Each time a cassette tray steps by 8.6 mm, something must centre the next slot under a chute, hold the 0.15 kg tray with at least 3 N, yield to a 15 N drive, and show a switch that it has dropped in. The tray's rear side has a notch 5 mm wide and 4 mm high at each slot, open at the sole. From the chute's centreline and the tray's rear face, two posts with M3 threads end 32 and 42 mm to the right and 5.8 mm behind, 2.5 mm above the sole; a slotted switch 19 mm to the left opens 12.8 mm behind the face and trips when a blade stands about 3 mm inside. A sensor barrel crosses the centreline behind the tray, its underside 4 mm above the sole. The trough's rear wall, from 0.5 to 2 mm behind the tray's face, is open for 8 mm to each side of the centreline, up to 8 mm above the sole. It works dry, 25 steps a tray, and 300 are needed a year.

Spring, nose and switch blade can be one strip: 0.5 mm spring steel 301, laser-cut and bent five times, with no pivot to wear or clog.

The nose is a 90° bend whose flanks rest on both edges of the notch, so it centres without play. Bent 3° further at the root than it sits, it is pushed back 26 × tan 3° = 1.4 mm. At about 1.8 N/mm that gives 2.5 N, and with friction of 0.3 the 45° flanks hold 2.5 × 1.3/0.7 = 4.6 N.

Between notches the nose rises 1.5 mm more and the force reaches about 5 N. Stress is then near 480 MPa at the narrow neck, which hard spring strip bears.

The blade is 8 mm high at the posts and narrows to 2 mm at the nose, where it must pass below the sensor. The tail is drawn 1.8 mm inside the switch, but rests deeper. The strip turns about 3.7° at the nose for each millimetre that it is pushed back, so 5° for 1.4 mm, and the bend makes up for only 3° of it. The tail, 19 mm further on, comes 19 × tan 2° = 0.7 mm deeper, and rests 2.5 mm inside. If it were 0.8 mm longer, it would rest at 3.3 mm and trip the switch with the nose in its notch. A lift of 0.5 mm at the nose takes it 1.1 mm deeper, to 3.6 mm, and trips the switch.

The model, in CadQuery:

```python
"""Detent. Its nose lies on both edges of the notch of the slot under the chute, and holds the tray with 4.5 N. Lifted by 0.5, its tail darkens the slotted switch.

Its nose is drawn where it sits; the tail comes 0.7 deeper. The first bend, here 5 degrees, is made 8. The origin lies on the chute's centreline, 5.8 behind the tray's rear face, where the posts end, and 2.5 above the sole; x points right, y to the rear.
"""

import math
import cadquery as cq

lane_y = 91
sensor_bracket_y = 133
detent_t, detent_z, detent_hs, detent_posts, detent_post_l = 0.5, 50.5, (2, 8), (180, 190), 20  # heights of nose and blade
detent_kink = (174, 5)
detent_flag = (129, 114, 121.8)  # the tail ends 1.8 inside the switch, and rests 2.5 inside
tray_w = 32.4
exit_x = 148
tray_notch = (5, 4)  # width and height, at each end of a slot


def outline(points):
    """A polygon; a third number rounds that corner."""
    section = cq.Workplane("XY").moveTo(*points[0][:2])
    for before, point, after in zip(points, points[1:], [*points[2:], points[0]]):
        corner = cq.Vector(*point[:2])
        if len(point) > 2:
            back = (cq.Vector(*before[:2]) - corner).normalized()
            ahead = (cq.Vector(*after[:2]) - corner).normalized()
            reach = point[2] / math.tan(back.getAngle(ahead) / 2)
            start, stop = corner + back * reach, corner + ahead * reach
            section = section.lineTo(start.x, start.y).tangentArcPoint((stop.x, stop.y), relative=False)
        else:
            section = section.lineTo(corner.x, corner.y)
    return section.close()


def bent(points, t):
    """The section of a sheet along its middle line, with the inside radius of each bend as the point's third number."""
    ways = [(cq.Vector(*b[:2]) - cq.Vector(*a[:2])).normalized() for a, b in zip(points, points[1:])]
    sides = {1: [], -1: []}
    for point, before, after in zip(points, [ways[0], *ways], [*ways, ways[-1]]):
        mitre = cq.Vector(-before.y - after.y, before.x + after.x) * (1 / (1 + before.dot(after)))
        turn = before.cross(after).z
        for side, row in sides.items():
            corner = cq.Vector(*point[:2]) + mitre * (side * t / 2)
            row.append((corner.x, corner.y, *[inside + t * (turn * side < 0) for inside in point[2:]]))
    return outline(sides[1] + sides[-1][::-1])


DETENT_AT = (exit_x, sensor_bracket_y - detent_post_l, detent_z)

(kink_x, kink), (flag_x, tail_y, flag_end), (nose_h, blade_h) = detent_kink, detent_flag, detent_hs
root, slope, radius = DETENT_AT[1] - detent_t / 2, math.tan(math.radians(kink)), 4 * detent_t
apex = lane_y + tray_w / 2 + 0.03 - tray_notch[0] / 2 + detent_t / math.sqrt(2)
flank = (root - apex - (kink_x - exit_x) * slope) / (1 - slope)
end, neck = detent_posts[1] + 5, exit_x + flank + 2

sheet = (
    bent(
        [
            (end, root),
            (kink_x, root, radius),
            (exit_x + flank, apex + flank, radius),
            (exit_x, apex, radius),
            (exit_x + apex - tail_y, tail_y, radius),
            (flag_x, tail_y, radius),
            (flag_x, flag_end),
        ],
        detent_t,
    )
    .extrude(blade_h)
    .translate((0, 0, detent_z - blade_h / 2))
)

# The blade narrows to the nose and tail
profile = (
    cq.Workplane("XZ", origin=(0, sensor_bracket_y, detent_z))
    .polyline([
        (flag_x - 1, nose_h / 2),
        (neck, nose_h / 2),
        (neck + 6, blade_h / 2),
        (end, blade_h / 2),
        (end, -blade_h / 2),
        (neck + 6, -blade_h / 2),
        (neck, -nose_h / 2),
        (flag_x - 1, -nose_h / 2),
    ])
    .close()
    .extrude(sensor_bracket_y - lane_y)
)

post_holes = (
    cq.Workplane("XZ", origin=(0, DETENT_AT[1], detent_z))
    .pushPoints([(x, 0) for x in detent_posts])
    .circle(3.2 / 2)
    .extrude(detent_t)
)

detent = sheet.intersect(profile).cut(post_holes)

result = detent.translate(tuple(-c for c in DETENT_AT))
```
